- Part: the side member under a large 3D printer's heated bed, one at the left and one at the right. Distances run along it from its middle.
- Below: two lifting plates at ±310 mm carry the weight, and two guide plates at ±605 mm only steady it. Each is held by two M6 screws from below, 56 mm apart along the beam.
- Above: five cross bars, 32 mm wide, at 0, ±305 and ±610 mm, with one M6 screw each from above.
- Sides: a junction box and a cable clip are fixed with M4 screws, at places settled late.
- Load: at worst 300 N on the middle bar. The beam should give less than 0.2 mm there.
- Room: guide bushings rise beside it, their surface 43 mm from its centreline.
- Warm, dry air.
- 400 a year.

Many screws come from below, above and the sides, some at places not yet fixed. A slotted extrusion takes them all without a drilled hole, so the beam is a sawn and anodised length of 6063.

The section is 32 × 64 mm, stood upright, with slots on all four sides. If only a quarter of the solid section's 699,000 mm⁴ counts, 300 N in the middle of the 620 mm between lifting plates bends it by F L³ / 48 E I = 0.12 mm. Laid flat it would give about 0.5 mm. Its side is 16 mm from the centreline, well clear of the bushings.

The outermost screws sit at 605 + 28 = 633 mm. The beam is 1290 mm long, so it ends at 645 mm, and 12 mm of slot remains beyond each last screw for its nut to grip. The guide plates may overhang the end slightly, since they carry no weight.

CAD program (FreeCAD, mm):

```python
"""Bed beam."""

import FreeCAD as App
import Part
from FreeCAD import Vector

CELL, WALL, EDGE_R = 32, 1.8, 2
MOUTH, LIP, SLOT_W, SLOT_SIDE, SLOT_DEPTH = 8.2, 2, 18.4, 5.4, 10
CORE, PORT = 12, 6.8
SIDE_L = 1290
Z = Vector(0, 0, 1)


def block(wide, high, x=0, y=0):
    return Part.makeBox(wide, high, length, Vector(x - wide / 2, y - high / 2, -length / 2))


def rounded_block(wide, high, r):
    shape = block(wide, high)
    return shape.makeFillet(r, [e for e in shape.Edges if e.BoundBox.ZLength > length / 2])


def slot_points(grow):
    floor = SLOT_W / 2 - (SLOT_DEPTH - SLOT_SIDE)
    neck = [(SLOT_W / 2 + grow, -1)] if grow else [(MOUTH / 2, -1), (MOUTH / 2, LIP), (SLOT_W / 2, LIP)]
    side = neck + [(SLOT_W / 2 + grow, SLOT_SIDE + 0.4 * grow), (floor + 0.4 * grow, SLOT_DEPTH + grow)]
    return [(CELL / 2 - depth, w) for w, depth in side + [(-w, depth) for w, depth in side[::-1]]]


def slot_cutters(grow):
    points = [Vector(x, y, -length / 2) for x, y in slot_points(grow)]
    slot = Part.Face(Part.makePolygon(points + points[:1])).extrude(Z * length)
    return [
        slot.rotated(Vector(0, 0, 0), Z, angle).translated(Vector(x, y, 0))
        for (x, y), angles in cells.items()
        for angle in angles
    ]


# width, height, and each cell with the ways that its slots face
wide, high, cells = CELL, 2 * CELL, {(0, CELL / 2): (0, 90, 180), (0, -CELL / 2): (0, 180, 270)}
length = SIDE_L

outside = rounded_block(wide, high, EDGE_R)

voids = rounded_block(wide - 2 * WALL, high - 2 * WALL, EDGE_R - WALL)
cores = [block(CORE - 0.4, CORE - 0.4, x, y) for x, y in cells]
voids = voids.cut(slot_cutters(WALL) + cores)

ports = [Part.makeCylinder(PORT / 2, length, Vector(x, y, -length / 2)) for x, y in cells]

result = outside.cut(voids.Solids + slot_cutters(0) + ports).removeSplitter()
Part.show(result)
```
